- One of two mirrored halves of a toggle clamp's hand lever. Shut, they hold the linkage in tension.
- Datum: base pivot, on the clamp's middle plane; mm forward, up along the lever, and out.
- Pins with 5 mm ends at (0, 0) and (-14.8, 31.5). Their shoulders stand 6.4 out, and their ends are headed outside this half.
- Arm and link fill the space out to 6.15, up to about 48 high.
- A disc spring round the upper pin, 12.5 across, presses outward on this half's inner face with 285 N and needs a flat seat there.
- As the lever swings, a rivet head, 7.8 across and reaching 8.15 out, sweeps an arc of R20.7 about the datum, from (-20.6, 1.4) to (-7.1, 19.5).
- A grip slides over both halves together as a bar 10.5 × 6, centred at -16.1, from 59.4 to 99.5 high. It must not pull off.
- Load: 2.9 kN between the pins; a hand push of 100 N on the pair.
- Coolant mist. 20,000 a year.

The sheet has to run 6.4 mm out at the pivots and meet its twin at the grip, so it is pressed from 3 mm strip with a 45 degree crank between about 48 and 60 mm up.

The passing rivet head stands 1.75 mm beyond the inner face. A pocket pressed 2.7 mm outward lets it through with 0.95 mm above it. Cutting a window instead would remove metal from the path between the pins.

The pocket still bends that path. Its inside corner is coined to R3.5, and I estimate 780 to 900 MPa there, to be proved by test. That calls for C45, formed soft and then hardened to 35 HRC, with a yield of about 950. Its flanks lean 40 degrees from the pressing direction, which keeps the sheet's thickness.

The 5 mm holes are reamed after forming, so that pressing can't shift them. Two barbs on each edge of the tang, about 0.6 mm high with their steep side down, hold the grip. An ear at the rear has a 4.8 mm hole.

The model, in CadQuery:

```python
"""Handle half near."""

from math import cos, radians, sin, tan
import cadquery as cq

T = 3
ARM_PLAY, HANDLE_PLAY = 0.15, 0.25  # a side, kept by the rivets' shoulders; more than strip and shoulders scatter
ARM_IN = T + ARM_PLAY
ARM_OUT = ARM_IN + T
HANDLE_IN = ARM_OUT + HANDLE_PLAY
HANDLE_OUT = HANDLE_IN + T
A = (0, 0)
HANDLE_C = (-14.8, 31.5)
TENON_D = 5
NOSE_R, BROW_Y, BROW_R, NECK_R = 4.7, 33.5, 11, 6
TANG_X, TANG_W = -16.1, 10.5
TANG_TOP, TANG_R = 99.5, 4
TANG_FRONT, TANG_REAR = TANG_X + TANG_W / 2, TANG_X - TANG_W / 2
BARB_Y, BARB_H, BARB_FACE, BARB_L, BARB_R = (72, 86), 0.7, 1.4, 6, 1.5  # they bite into the grip
CRANK_Y, CRANK_ANGLE = 51.5, 45
CRANK_R = 4.5  # as tight as the handle's steel bends
EAR, EAR_R, EAR_HOLE, EAR_BLEND = (TANG_REAR, 44.2), 5.5, 4.8, 2.5
EYE_R = 6.3
THROAT = [(TANG_REAR, 28.3, EYE_R), (-11.5, 22, 6), (-7.5, 13, 12)]
CHIN_Y, CHIN_SLOPE, CHIN_R = 5, 120, 6
POCKET, POCKET_WAY, POCKET_RUN = (-7.6, 19.6), 228, 8
POCKET_R, POCKET_H, POCKET_EDGE, POCKET_BLEND = 5, 2.7, 1, 3
POCKET_IN_EDGE, POCKET_IN_BLEND = 3.5, 4  # coined; the pull from A to C runs through this corner
POCKET_DRAFT = 40  # the flank keeps the sheet's thickness and clears the rivet


def lobe(centre, r, start, end):
    """Two corners that carry an outline round a circle, from one direction to another."""
    step = (end - start) / 4
    reach = r / cos(radians(step))
    return [(centre[0] + reach * cos(radians(start + k * step)), centre[1] + reach * sin(radians(start + k * step)), r - 0.01) for k in (1, 3)]


def meet(corner, slope, y):
    """The x at which an edge that leaves a corner at this slope reaches y."""
    return corner[0] + (y - corner[1]) / tan(radians(slope))


def rounded(plane, corners):
    """The closed outline through corners (x, y, radius), drawn on a workplane."""
    points = [cq.Vector(x, y) for x, y, _ in corners]
    outline = plane
    for i, (_, _, r) in enumerate(corners):
        corner = points[i]
        back = (points[i - 1] - corner).normalized()
        ahead = (points[(i + 1) % len(points)] - corner).normalized()
        half = back.getAngle(ahead) / 2
        start = corner + back * (r / tan(half))
        middle = corner + (back + ahead).normalized() * (r / sin(half) - r)
        end = corner + ahead * (r / tan(half))
        outline = outline.lineTo(start.x, start.y) if i else outline.moveTo(start.x, start.y)
        if r:
            outline = outline.threePointArc((middle.x, middle.y), (end.x, end.y))
    return outline.close()


def barbs(edge, way):
    return [(edge + way * out, y + up, BARB_R) for y in BARB_Y for out, up in ((0, 0), (BARB_H, BARB_FACE), (0, BARB_L))]


def handle_blank():
    """The handle's outline as a block that is taller than the sheet."""
    neck = BROW_Y + NOSE_R - TANG_FRONT
    nose = lobe(A, NOSE_R, 90 + CHIN_SLOPE, 360)
    tang = [*barbs(TANG_FRONT, 1), (TANG_FRONT, TANG_TOP, TANG_R), (TANG_REAR, TANG_TOP, TANG_R), *reversed(barbs(TANG_REAR, -1))]
    corners = [*nose, (NOSE_R, BROW_Y, BROW_R), (TANG_FRONT, neck, NECK_R), *tang, *THROAT,
               (meet(nose[0], CHIN_SLOPE, CHIN_Y), CHIN_Y, CHIN_R)]
    base = cq.Workplane("XY", origin=(0, 0, -HANDLE_OUT))
    ear = base.center(*EAR).circle(EAR_R).extrude(3 * HANDLE_OUT)
    return (
        rounded(base, corners)
        .extrude(3 * HANDLE_OUT)
        .union(ear)
        .edges("|Z")
        .edges(cq.selectors.NearestToPointSelector((TANG_REAR, EAR[1] - EAR_R, HANDLE_OUT / 2)))
        .fillet(EAR_BLEND)
    )


def pocket_form(r, edge, blend, z):
    """One face of the pocket that passes over the rivet head when the clamp opens, on a pad that lies under z."""
    bump = (
        cq.Workplane("XY")
        .slot2D(POCKET_RUN + 2 * (r + POCKET_H * tan(radians(POCKET_DRAFT))), 2 * (r + POCKET_H * tan(radians(POCKET_DRAFT))))
        .extrude(POCKET_H, taper=POCKET_DRAFT)
    )
    reach = 1.5 * POCKET_RUN
    return (
        cq.Workplane("XY", origin=(0, 0, -T))
        .box(4 * POCKET_RUN, 4 * POCKET_RUN, T, centered=(True, True, False))
        .union(bump)
        .edges(cq.selectors.BoxSelector((-reach, -reach, -0.1), (reach, reach, 0.1)))
        .fillet(blend)
        .faces(">Z")
        .edges()
        .fillet(edge)
        .translate((POCKET_RUN / 2, 0, 0))
        .rotate((0, 0, 0), (0, 0, 1), POCKET_WAY)
        .translate((*POCKET, z))
    )


def handle_sheet():
    """The cranked sheet with its pocket, before it is trimmed."""
    rise = HANDLE_IN / tan(radians(CRANK_ANGLE))
    skew = T * tan(radians(CRANK_ANGLE / 2))
    low, high = -4 * NOSE_R, TANG_TOP + 3 * NOSE_R
    outside = pocket_form(POCKET_R, POCKET_EDGE, POCKET_BLEND, HANDLE_OUT)
    inside = pocket_form(POCKET_R - T * tan(radians(45 - POCKET_DRAFT / 2)), POCKET_IN_EDGE, POCKET_IN_BLEND, HANDLE_IN)
    profile = [(low, HANDLE_IN, 0), (CRANK_Y - skew, HANDLE_IN, CRANK_R), (CRANK_Y + rise - skew, 0, CRANK_R + T), (high, 0, 0),
               (high, T, 0), (CRANK_Y + rise, T, CRANK_R), (CRANK_Y, HANDLE_OUT, CRANK_R + T), (low, HANDLE_OUT, 0)]
    return (
        rounded(cq.Workplane("YZ", origin=(-TANG_TOP / 2, 0, 0)), profile)
        .extrude(TANG_TOP)
        .union(outside)
        .cut(inside)
    )


result = (
    handle_sheet()
    .intersect(handle_blank())
    .copyWorkplane(cq.Workplane("XY", origin=(0, 0, 2 * HANDLE_OUT)))
    .pushPoints([A, HANDLE_C])
    .hole(TENON_D)
    .pushPoints([EAR])
    .hole(EAR_HOLE)
)
```
